At the tail of a small drone, a light board stands upright behind two frame plates. Two identical supports, side by side, hold it and also tie the plates together. Sizes in mm for one support; datum: top of the lower plate, under the upper plate's hole, x toward the rear.

- Lower plate: 1 thick, M2 clearance hole at x = 1.7, screw from below.
- Upper plate: underside at z = 19.5, 1 thick, M2 clearance hole at x = 0, screw from above.
- Light board: 1 thick, front face at x = 10.2, M2 clearance hole at z = 3.6, screw from behind.
- All screws are M2 x 5.
- The board weighs about 2 g with its plug. A 40 g crash puts 0.4 N on each support.
- It must not conduct.

The drone sells 3,000 a year, so 6,000 supports are needed.

Three screws from three directions meet in one plane, so a flat web with three bosses does the job. I mould it in nylon, which insulates and lets the screws form their own threads. The mould parts at the middle of the web, and a side pin forms each hole.

Each 5 mm screw passes 1 mm of plate or board and bites 4 mm, two diameters. The holes are 1.6 mm wide and 4.8 mm deep, so no screw reaches the bottom, in bosses 4 mm across and 5.8 mm long.

The end faces of the two upright bosses are 19.5 mm apart and set the distance between the plates. The web stops short of both plates, so only the bosses bear.

The load is small: 0.4 N at 10.2 mm makes 4 N mm. A web 1.4 mm thick is ample. It is deep at the board's boss, tapers upward, and has a window to save material.

The part in CadQuery (millimetres):

```python
"""Tail post."""

import cadquery as cq

CARBON = 1
HEAD_H = 1.3
PILOT = 1.6
BOSS_D = 4
BLIND_DEPTH = 4.8
CAGE_H = 19.5
LUG_T = 1.8
GRILLE_Z = HEAD_H
LOWER_Z = GRILLE_Z + LUG_T
CAGE_Z = LOWER_Z + CARBON
TAIL_POST, TAIL_FOOT = (44.3, 6.2), (46, 6.2)  # a tail post's upper and lower screw
TAIL_X = 54.5
TAIL_Z = 7.7
POST_T, POST_BOSS_L = 1.4, 5.8
POST_REACH, POST_ARM_Z = TAIL_X - TAIL_POST[0], TAIL_Z - CAGE_Z
POST_WEB = [(0, 0.6, 0.3), (3, 0.6, 1), (POST_REACH - 0.4, 2.4, 0.3), (POST_REACH - 0.4, 7, 1), (7.2, 9, 2), (3.6, 18.6, 1), (0, 18.6, 0.3)]
POST_WINDOW = [(2.5, 8.4, 0.6), (5.8, 8.4, 0.6), (2.5, 17.2, 0.5)]


def outline(corners):
    """A polygon whose corners (x, y, radius) are rounded."""
    points = [corner[:2] for corner in corners]
    sketch = cq.Sketch().polygon(points + points[:1])
    for x, y, radius in corners:
        sketch = sketch.reset().vertices(cq.selectors.NearestToPointSelector((x, y, 0))).fillet(radius)
    return sketch.reset()


def post_pilots():
    """The floors of the tail post's three screw holes; each faces its hole's mouth."""
    mouths = [((TAIL_FOOT[0] - TAIL_POST[0], 0, 0), (0, 0, -1)), ((0, 0, CAGE_H), (0, 0, 1)), ((POST_REACH, 0, POST_ARM_Z), (1, 0, 0))]
    return [cq.Workplane(cq.Plane(origin=mouth, normal=way)).workplane(offset=-BLIND_DEPTH) for mouth, way in mouths]


post = cq.Workplane("XZ").placeSketch(outline(POST_WEB)).extrude(POST_T / 2, both=True)
post = post.cut(cq.Workplane("XZ").placeSketch(outline(POST_WINDOW)).extrude(POST_T, both=True))
for floor in post_pilots():
    boss = floor.workplane(offset=BLIND_DEPTH - POST_BOSS_L).circle(BOSS_D / 2).extrude(POST_BOSS_L)
    pilot = floor.circle(PILOT / 2).extrude(BLIND_DEPTH)
    post = post.union(boss).cut(pilot)

result = post
```
